This is the upper half of a flying wing's body; 6,000 are needed a year. Measure from the nose tip: x sideways, y aft, z up, in mm. It is glued at z=0 to the lower half, whose 10 mm pegs stand 6 high at (±97, 212) and (±62, 518). Removable wings meet it at x=±110, kinking out from y=236 to (±145, 211). A hatch's edge runs through (±105, 176), (±70, 201) and (±67, 441). An 8 mm tube slides through at y=464, z=4, and pushes up with 22 N near each wing. A motor mount, 42 across and 14 long with 60 mm wide tabs, has its rear face at y=600 on the y axis and presses forward with 9 N. Servo leads cross at y=495 and end in sockets 10.8 wide, 4 high and 18 long, flush with x=±110. The motor's leads and cooling air pass aft along the middle, through the mount. Plug housings, 9.6 x 5.7, stand at (±86, 450) and must be reachable from above. It must be light and survive belly landings.

A light, curved skin that takes knocks points to bead foam, fused by steam in a two-part mould. The walls are about 4 mm and the rooms behind them open downward, so no side cores are needed. Each stub keeps a thick block of foam from y=442 to 473, because the tube lifts there. Its groove is 8.25 mm wide, round at the top and open below, so the tube slides and the tool draws straight out.

Half the mount's seat is moulded in, with a shoulder in front that takes the thrust and a slot for the tabs. The peg holes are 10.3 mm wide and 6.5 deep, so the shells close on their glue face and not on the pegs. The plug wells are slightly smaller than the housings, and the foam grips them. A hollow fin on the centreline adds some side area at the tail. Outer seams have 1 degree of draft.

CAD program (build123d, mm):

```python
"""Deck. The body's upper shell: both wing stubs, the motor cowl and the fin."""

import math
from bisect import bisect
from functools import cache
from build123d import *

HALF_SPAN = 475
HINGE_Y, HINGE_Z = 575, 10  # the elevons' hinge line runs straight across, in the upper skin
HINGE_UNDER = 1  # underside below the parting plane at the hinge
WALL = 4
DRAFT, POCKET_DRAFT = 1, 2  # degrees, on seams and in pockets
GAP = 0.15
LEADING_EDGE = [(0, 0), (20, 6), (30, 15), (37, 28), (44, 52), (53, 97), (59, 124), (67, 148), (77, 168), (93, 187),
                (112, 205), (134, 224), (184, 268), (258, 322), (340, 375), (480, 459)]  # x, y
FULLNESS = [(0, 106, 36), (45, 106, 36), (75, 92, 32), (110, 76, 27), (184, 60, 21), (258, 50, 17), (340, 41, 13),
            (480, 30, 8)]  # x, and how full the aerofoil is above and below
AEROFOIL = (1, 1.86, 0.36)  # weights of nose, crest and reflex
HUMP = [(0, 0, 30, 2), (104, 0, 30, 2), (118, 4, 44, 2.2), (140, 17, 58, 2.7), (170, 29, 66, 3.1), (200, 40, 69, 3),
        (235, 47, 71, 2.7), (280, 46, 72, 2.5), (350, 39, 77, 2.4), (440, 24, 94, 2.4), (500, 23, 96, 2.1),
        (560, 26, 84, 2), (620, 31, 72, 2.3)]  # y, height over the aerofoil, half-width, squareness
POD = [(0, 0, 1, 3), (6, 7, 20, 3), (15, 16, 30, 3), (29, 27, 37, 3), (46, 31, 42, 3), (62, 37, 46, 3), (98, 47, 51, 3),
       (150, 53, 60, 3), (220, 54, 66, 3), (320, 49, 68, 3), (420, 41, 64, 3), (520, 33, 56, 3), (620, 28, 46, 3)]  # the same, below
HUMP_BLEND, POD_BLEND, BLUNT_EDGE = 1.6, 1.3, 3.3
STATIONS = [0.4, 1.2, 2.6, 4.6, 7.4, 11, 15.5, 21, 28, 36, 45, 55, *range(66, 270, 11), 276, 290, 306, *range(324, 630, 20)]
SKIN_OVERRUN = 160  # the body's skin is drawn this far out and trimmed at the wing joint
ROOT_X = 110
SEAM = [(145, 211), (ROOT_X, 236)]  # the wing joint kinks outward to the leading edge
TAIL = [(ROOT_X, 586), (62, 607), (30, 612)]
BELLY_TAIL = [(ROOT_X, 522), (52, 548), (43, 610), TAIL[-1]]  # behind this the upper shell alone forms the trailing edge
TAIL_HOLLOW = [(105.5, 525), (105.5, 620), (42.5, 620), (52.6, 548.6)]  # under each stub's trailing edge
CANOPY_EDGE = [(105, 176), (70, 201), (67, 441)]
CANOPY_CORNER = 12
DECK_LINE_Y, DECK_LINE = 431, 1.2  # moulded panel line across the deck
FIN = [(30, 464, 611, 35), (34, 473, 611, 25), (38, 485, 610, 16), (43, 502, 607, 11), (50, 521, 604, 8), (60, 546, 600, 6),
       (68, 566, 596, 4.4), (73, 579, 592, 2.4)]  # z, y of front and back, half-thickness; its foot flares into the deck
FIN_ROOM = [(26, 500, 576, 15), (52, 542, 575, 3.2)]  # the same, inside
RIM_LAND = 7  # the shells' wall where they meet
DECK_ROOMS = [[(74.5, 215), (105.5, 231), (105.5, 442), (71.5, 442)],
              [(34, 446), (34, 473), (105.5, 473), (105.5, 517), (47, 543), (41, 579)]]  # a stub's, and half of the cowl's
REAR_BAY = [(30, 416), (27, 520), (16, 582)]
REAR_BAY_HEIGHT = 24
PEGS, PEG_D, PEG_H = [(97, 212), (62, 518)], 10, 6
JOINER_Y = 464
JOINER_D = 8
WIRE_HOLE, WIRE_SLOT, WIRE_WAY = (86, 450), (9.3, 5.4), 10  # the foam grips the lead's socket lightly in this well
LEAD_Y, LEAD_W, LEAD_H = 495, 11.4, 4.2  # takes a JR socket
MOTOR_Y = 602
MOUNT_D = 42
MOUNT_L = 14
MOUNT_WALL = 2
MOUNT_TABS = 60
CROSS_T = 2
TUNNEL_D = 34
MOUNT_Y = MOTOR_Y - CROSS_T
JOINER_Z = JOINER_D / 2
BASE = (Align.CENTER, Align.CENTER, Align.MIN)


def tan(degrees):
    return math.tan(math.radians(degrees))


def fair(rows, u, column=1):
    """A column's value at u, on a fair curve through the rows that never overshoots them."""
    us, vs = [r[0] for r in rows], [r[column] for r in rows]
    steps = [b - a for a, b in zip(us, us[1:])]
    rates = [(b - a) / h for a, b, h in zip(vs, vs[1:], steps)]
    inner = [3 * (g + h) / ((2 * h + g) / p + (h + 2 * g) / q) if p * q > 0 else 0 for p, q, g, h in zip(rates, rates[1:], steps, steps[1:])]
    slopes = [rates[0], *inner, rates[-1]]
    i = min(max(bisect(us, u) - 1, 0), len(us) - 2)
    h, t = steps[i], (u - us[i]) / steps[i]
    return (1 - t) ** 2 * ((1 + 2 * t) * vs[i] + t * h * slopes[i]) + t * t * ((3 - 2 * t) * vs[i + 1] + (t - 1) * h * slopes[i + 1])


def evenly(rows, count):
    """The rows at even steps, for a loft that doesn't bulge."""
    first, last = rows[0][0], rows[-1][0]
    return [[fair(rows, first + (last - first) * k / (count - 1), column) for column in range(len(rows[0]))] for k in range(count)]


def edge_y(x):
    """The leading edge, which rounds into the nose."""
    return fair([(a, math.sqrt(b)) for a, b in LEADING_EDGE], abs(x)) ** 2


def edge_x(y):
    inside, outside = 0, HALF_SPAN
    for _ in range(30):
        x = (inside + outside) / 2
        inside, outside = (x, outside) if edge_y(x) < y else (inside, x)
    return inside


def skin_height(x, y, side):
    """Distance of the upper (side 1) or lower (-1) skin from the parting plane: the reflexed aerofoil, with hump or pod on it."""
    column, at_hinge, swell, blend = (1, HINGE_Z, HUMP, HUMP_BLEND) if side > 0 else (2, HINGE_UNDER, POD, POD_BLEND)
    t, full = max(y - edge_y(x), 0) / (HINGE_Y - edge_y(x)), fair(FULLNESS, abs(x), column)
    nose, crest, reflex = AEROFOIL
    if t <= 1:
        wing = math.sqrt(t) * (at_hinge + full * (1 - t) * (nose * (1 - t) ** 2 + crest * t * (1 - t) + reflex * t * t))
    else:
        wing = at_hinge + (t - 1) * (at_hinge / 2 - reflex * full) * (side > 0)
    across = min(abs(x) / fair(swell, y, 2), 1)
    return wing + fair(swell, y) * (1 - across ** fair(swell, y, 3)) ** blend


def outer_height(x, y, side):
    """The body's skin; the lower shell keeps a blunt rear edge, so that its mould fills."""
    return math.hypot(skin_height(x, y, side), BLUNT_EDGE * y / HINGE_Y if side < 0 else 0)


def inner_height(x, y, side):
    """The same for the inside of a shell."""
    height = skin_height(x, y, side)
    return height - WALL * math.hypot(1, skin_height(abs(x) + 1, y, side) - height, skin_height(x, y + 1, side) - height)


def across_body(y, half, height, side):
    """A section across the body: the curve of the height function, closed just past the parting plane."""
    xs = [half * math.sin(1.45 * k / 24) / math.sin(1.45) for k in range(24, -25, -1)]
    points, foot = [Vector(x, side * height(x, y, side)) for x in xs], -side * 8
    heel = half + abs(points[0].Y - foot) * tan(POCKET_DRAFT)
    with BuildSketch(Plane.XZ.offset(-y)) as section:
        with BuildLine():
            add(Edge.make_spline(points, parameters=list(range(len(points)))))
            Polyline(points[-1], (-heel, foot), (heel, foot), points[0])
        make_face()
    return section.sketch


@cache
def body_skin(side):
    """All that lies under the body's upper skin (side 1) or over its lower skin (-1)."""
    sections = [across_body(y, min(edge_x(y) - 0.25, SKIN_OVERRUN), outer_height, side) for y in STATIONS]
    with BuildPart() as skin:
        loft(sections)
        split(bisect_by=Plane.XY, keep=Keep.TOP if side > 0 else Keep.BOTTOM)
    return skin.part


@cache
def body_inside(side):
    """The room one wall inside that skin."""
    sections = [across_body(y, min(edge_x(y - 2) - RIM_LAND, SKIN_OVERRUN - 20), inner_height, side) for y in STATIONS if y > 20]
    with BuildPart() as inside:
        loft(sections)
    return inside.part


def whole(half):
    """A symmetric outline from its left half, listed front to back."""
    return [*half, *((-x, y) for x, y in reversed(half))]


def oblong(x, y, width, length, play=0):
    a, b = width / 2 + play, length / 2 + play
    return [(x + a, y - b), (x + a, y + b), (x - a, y + b), (x - a, y - b)]


def strip(start, end, width):
    a, b = Vector(start), Vector(end)
    side = (b - a).normalized().cross(Vector(0, 0, width / 2))
    return [(p.X, p.Y) for p in (a + side, b + side, b - side, a - side)]


def grown(corners, by):
    """An anticlockwise outline, moved outward."""
    points = [Vector(p) for p in corners]
    normals = [(b - a).normalized().cross(Vector(0, 0, 1)) for a, b in zip(points, points[1:] + points[:1])]
    moved = [p + (m + n) * (by / (1 + m.dot(n))) for p, m, n in zip(points, normals[-1:] + normals, normals)]
    return [(p.X, p.Y) for p in moved]


def drafted(corners, floor, mouth, radius=0, draft=POCKET_DRAFT, true_at=None, rounded=None):
    """A prism that widens from its floor to its mouth, and has the outline at its floor or at the height true_at."""
    level = floor if true_at is None else true_at
    with BuildPart() as prism:
        for z in (floor, mouth):
            by = (z - level) * math.copysign(tan(draft), mouth - floor)
            with BuildSketch(Plane.XY.offset(z)) as outline:
                Polygon(*grown(corners, by), align=None)
                if radius:
                    fillet([v for v in outline.vertices() if rounded is None or rounded(v)], radius + by)
        loft(ruled=True)
    return prism.part


def post(at, diameter, floor, mouth):
    """A round peg or socket that widens toward its mouth."""
    with BuildPart() as cone:
        with Locations(Plane((*at, floor), z_dir=(0, 0, mouth - floor))):
            Cone(diameter / 2, diameter / 2 + abs(mouth - floor) * tan(POCKET_DRAFT), abs(mouth - floor), align=BASE)
    return cone.part


def tube_groove(start, end, z, diameter):
    """A groove with a round top, open below, in which the tube slides."""
    a, b, r, depth = Vector(*start, z), Vector(*end, z), diameter / 2 + 0.05, 24
    way, lean = (b - a).normalized(), math.radians(POCKET_DRAFT)
    x, y = r * math.cos(lean), r * math.sin(lean)
    mouth = x + (depth + y) * tan(POCKET_DRAFT)
    with BuildPart() as groove:
        with BuildSketch(Plane(a - way * 3, x_dir=Vector(0, 0, 1).cross(way), z_dir=way)):
            with BuildLine():
                ThreePointArc((x, y), (0, r), (-x, y))
                Polyline((-x, y), (-mouth, -depth), (mouth, -depth), (x, y))
            make_face()
        extrude(amount=(b - a).length + 6)
        add(drafted(strip(start, end, 3 * diameter), z + r + 1, z - depth - 1), mode=Mode.INTERSECT)
    return groove.part


def room(inside, cell, *bosses):
    """A core: the part of a shell's inside that lies in a drafted cell, less the bosses that stand in it."""
    with BuildPart() as core:
        add(inside)
        add(cell, mode=Mode.INTERSECT)
        for boss in bosses:
            add(boss, mode=Mode.SUBTRACT)
    return core.part


def pair(tools):
    return [*tools, *(tool.mirror(Plane.YZ) for tool in tools)]


DECK_OUTLINE, BELLY_OUTLINE = (whole([(SEAM[0][0], -10), *SEAM, *tail]) for tail in (TAIL, BELLY_TAIL))
CANOPY_OUTLINE = whole([(CANOPY_EDGE[0][0], -12), *CANOPY_EDGE])


def canopy_prism(by, floor, mouth):
    return drafted(grown(CANOPY_OUTLINE, by), floor, mouth, CANOPY_CORNER + by, DRAFT, 0, lambda v: v.Y > DECK_LINE_Y)


def motor_seat():
    """The air tunnel, with the mount's seat and the shoulder that takes the thrust; half of it lies in each shell."""
    front, seat = MOUNT_Y - MOUNT_L - GAP, MOUNT_D / 2 + GAP
    start, end, bore = REAR_BAY[-1][1] - 10, TAIL[-1][1] + 8, TUNNEL_D / 2
    with BuildPart() as tunnel:
        with BuildSketch():
            Polygon((0, start), (bore - 5, start), (bore, front - 0.2), (seat, front), (seat, end), (0, end), align=None)
        revolve(axis=Axis.Y)
    return tunnel.part


def tab_slot(side):
    return drafted(oblong(0, MOUNT_Y - (MOUNT_L - 2) / 2, MOUNT_TABS, MOUNT_L - 2, 0.3), side * (MOUNT_WALL / 2 + 0.25), -side)


def fin_loft(rows):
    with BuildPart() as fin:
        for z, front, back, half in rows:
            with BuildSketch(Plane.XY.offset(z)):
                with Locations((0, (front + back) / 2)):
                    Ellipse((back - front) / 2, half, rotation=90)
        loft()
    return fin.part


@cache
def deck_form():
    with BuildPart() as outer:
        add(body_skin(1))
        add(drafted(DECK_OUTLINE, 100, -1, draft=DRAFT, true_at=0), mode=Mode.INTERSECT)
        add(fin_loft(evenly(FIN, 16)))
    line = [(x, skin_height(x, DECK_LINE_Y, 1) - DECK_LINE) for x in range(CANOPY_EDGE[-1][0] - 6, ROOT_X + 12, 12)]
    with BuildPart() as panel_line:
        with BuildSketch(Plane.XZ.offset(-DECK_LINE_Y)):
            with BuildLine():
                Spline(*line)
                Polyline(line[-1], (line[-1][0], 50), (line[0][0], 50), line[0])
            make_face()
        extrude(amount=DECK_LINE / 2, both=True)
    from_above = [canopy_prism(GAP, -1, 100), *pair([panel_line.part, drafted(oblong(*WIRE_HOLE, *WIRE_SLOT), WIRE_WAY - 1, 50, 0.5, DRAFT)])]
    reach = ROOT_X + 4
    from_below = [
        drafted(whole(REAR_BAY), REAR_BAY_HEIGHT, -1, 8, true_at=0),
        *pair([room(body_inside(1), drafted(DECK_ROOMS[0], 60, -1, 3, DRAFT, 0))]),
        room(body_inside(1), drafted(whole(DECK_ROOMS[1]), 60, -1, 3, DRAFT, 0), *pair([post(PEGS[1], PEG_D + 2 * WALL, -2, 62)])),
        *pair([room(body_inside(1), drafted(TAIL_HOLLOW, 60, -1, 3, DRAFT, 0))]),
        fin_loft(FIN_ROOM), motor_seat(), tab_slot(1),
        tube_groove((-reach, JOINER_Y), (reach, JOINER_Y), JOINER_Z, JOINER_D + GAP),
        drafted(oblong(0, LEAD_Y, 2 * reach, LEAD_W), LEAD_H, -1),
        drafted(oblong(0, WIRE_HOLE[1], 2 * WIRE_HOLE[0] + WIRE_SLOT[0] + 2, WIRE_SLOT[1] + 1.5), WIRE_WAY, -1),
        *pair([post(at, PEG_D + 2 * GAP, PEG_H + 0.5, -1) for at in PEGS])]
    return outer.part, from_above, from_below


form = deck_form()

outer, from_above, from_below = form
with BuildPart() as piece:
    add(outer)
    for tool in (*from_above, *from_below):
        add(tool, mode=Mode.SUBTRACT)

result = piece.part
```
